A robot arm's link ends in two flat metal tongues that grip a servo from above and below. Four screws in each tongue show. A cap is wanted to hide them.

Heights are from the link's axis, lengths from the joint's axis towards the link. The link is a 60 mm round; as far as 36 mm it is cut flat at height 29. The tongue is 24 mm wide with a rounded end 12 mm beyond the joint's axis, and has full width from 15.6 mm on.

Under the tongue lies a fixed cover that the cap sweeps over by ±101°. It has a flat disc, 42 mm across, at height 25.3, and falls away outside that; at 26 mm radius it is at 23.1. The fixed link that holds the servo is a 60 mm round too, at the same height. It ends 19 mm short of the joint's axis and stands above the cover, so the cap must clear it as well over the whole ±101°.

The cap carries no load. It must come off by hand for service and go back in the same place. People wipe it with ethanol. Quantity: 600 a year.

The cap is a small shaped cover with a pocket and no load, so it is sintered in PA12 and painted; no tool has to be paid for.

The tongue itself locates it. A pocket follows the tongue's outline with 0.3 mm of play and its round flanks with 0.2 mm, so the cap cannot go back turned or to one side. Along the link, the pocket stops it only towards the link. Stuck on 0.7 mm too far out, the cap touches the fixed link at ±101°, so hold its wide end against the full round, then press it down. The pocket's flat roof lies on the tongue's face at 29 mm and gives double-sided tape its area. The top is at 33 mm, which leaves 4 mm over the screws.

Seen from above, it is a disc of 18 mm radius with a narrower waist, widening to 37 mm at the link. It ends 0.3 mm short of the full round. The disc passes the end of the fixed link by 1 mm, and the waist makes room for that end at ±101°, where the head passes 0.5 mm above the fixed round.

The underside is hollowed to 27.5 mm within a 52 mm circle. That passes 2.2 mm over the cover's disc. Only outside this circle does the skirt reach down to 24.5 mm, where the cover has already dropped to 23.1. The top edges are rounded by 1.8 mm.

The part in OpenSCAD (millimetres):

```openscad
// Joint cap.

$fn = 180;

TUBE_D = 60;
TONGUE_R = 12;
TONGUE_TOP = 29;
CAP_R = 18;
CAP_END = 36;

CAP_BOTTOM = 24.5;
CAP_TOP = 33;
EDGE_R = 1.8;

NECK = 13.5;        // half width between the disc and the head
HEAD = 18.5;        // half width of the head
HEAD_X = CAP_END - 0.3;

// The cap's outline as arcs: [centre, radius, from, to].
// The angles are those of the outward normal; hollow arcs have a negative radius.
slant = atan2(3, -5);
bend = tan((slant - 90) / 2);
neck_x = sqrt(pow(CAP_R + 8, 2) - pow(NECK + 8, 2));
joint = atan2(NECK + 8, neck_x);

side = [
    [[HEAD_X - 4, HEAD - 4], 4, 0, 90],
    [[22 + 4 * bend, HEAD - 4], 4, 90, slant],
    [[19 - 2 * bend, NECK + 2], -2, slant, 90],
    [[neck_x, NECK + 8], -8, 90, joint]
];

arcs = concat(
    side,
    [[[0, 0], CAP_R, joint + 2, 358 - joint]],
    [for (i = [len(side) - 1 : -1 : 0])
        let (a = side[i]) [[a[0][0], -a[0][1]], a[1], -a[3], -a[2]]]
);

// Larger arcs get finer steps, for an even sag.
function plan(inset) = [
    for (a = arcs)
        let (steps = ceil(abs(a[3] - a[2]) * sqrt(abs(a[1])) / 12))
        for (i = [0 : steps])
            let (t = a[2] + (a[3] - a[2]) * i / steps)
            a[0] + (a[1] - inset) * [cos(t), sin(t)]
];

// The plan, extruded, with its top edge rounded.
module body() {
    steps = 12;
    levels = concat(
        [[0, CAP_BOTTOM]],
        [for (i = [0 : steps])
            let (t = 90 * i / steps)
            [EDGE_R * (1 - cos(t)), CAP_TOP - EDGE_R * (1 - sin(t))]]
    );
    n = len(plan(0));
    last = len(levels) - 1;

    polyhedron(
        points = [for (l = levels) for (p = plan(l[0])) [p[0], p[1], l[1]]],
        faces = concat(
            [[for (i = [0 : n - 1]) i]],
            [for (k = [0 : last - 1]) for (i = [0 : n - 1])
                let (j = (i + 1) % n)
                [k * n + i, (k + 1) * n + i, (k + 1) * n + j]],
            [for (k = [0 : last - 1]) for (i = [0 : n - 1])
                let (j = (i + 1) % n)
                [k * n + i, (k + 1) * n + j, k * n + j]],
            [[for (i = [n - 1 : -1 : 0]) last * n + i]]
        ),
        convexity = 6
    );
}

module tongue_plan(root) {
    offset(r = -6) offset(delta = 6) {
        offset(r = 11) offset(delta = -11)
            translate([-TONGUE_R, -TONGUE_R])
                square([TONGUE_R + root + 20, 2 * TONGUE_R]);
        translate([root, -30])
            square([30, 60]);
    }
}

// The link's tongue with its play, to be taken out of the cap.
module cap_seat(root) {
    intersection() {
        translate([-CAP_R, 0, 0])
            rotate([0, 90, 0])
                cylinder(d = TUBE_D + 0.4, h = TUBE_D);
        linear_extrude(TONGUE_TOP, convexity = 4)
            offset(delta = 0.3)
                tongue_plan(root);
    }
}

module cap() {
    difference() {
        body();
        cylinder(d = 52, h = 27.5);
        cap_seat(15.6);
    }
}

cap();
```
